A floor robot finds its charging dock by an infrared beacon. Three receivers sit behind holes in its black front panel; each hole needs a lens that lets the beacon in and keeps dust out.

- Panel hole: 8 mm bore, ending at the rear in a flat ring seat, 11.7 mm outside.
- The panel's outer face leans 13.7 degrees. It lies 5.3 mm ahead of the seat at the hole's axis, but only 4.4 mm at the upper edge. Nothing may stand proud of it.
- The receiver's front is 2 mm behind the seat.
- Fitted from behind, and must not be pushed in by a finger or cloth.
- The receiver should look like a dark dot from outside.
- Indoor use, wiped with mild cleaner.
- 6,000 a year.

The lens must pass infrared, look dark and stay put when wiped. I mould it in polycarbonate, dyed black to the eye but open to infrared. PC also takes knocks.

It is a small cap. The barrel is 7.84 mm across, which leaves 0.16 mm in the 8 mm bore. A 10.8 mm flange, 1.2 mm thick, lies on the rear seat and takes the adhesive. It stays 0.8 mm clear of the receiver.

The tip ends 4.3 mm ahead of the seat, just under the 4.4 mm available at the hole's upper edge. Its rim is bevelled by 0.5 mm, which gives that edge more room.

A solid plug would sink as it cools and bend the light. I core it from behind, which leaves a flat front 1.5 mm thick and walls of about the same. The core's slight taper lets it leave the mould, and the gate sits on the hidden flange.

The part in OpenSCAD (millimetres):

```openscad
// Port lens.

$fn = 96;

port_d = 8;

r = port_d / 2 - 0.08;

rotate_extrude()
    polygon([
        [r - 1.4, -1.2],
        [r + 1.5, -1.2],
        [r + 1.5, 0],
        [r, 0],
        [r, 2.6],
        [r - 0.1, 3.8],
        [r - 0.6, 4.3],
        [0, 4.3],
        [0, 2.8],
        [r - 1.5, 2.8]
    ]);
```
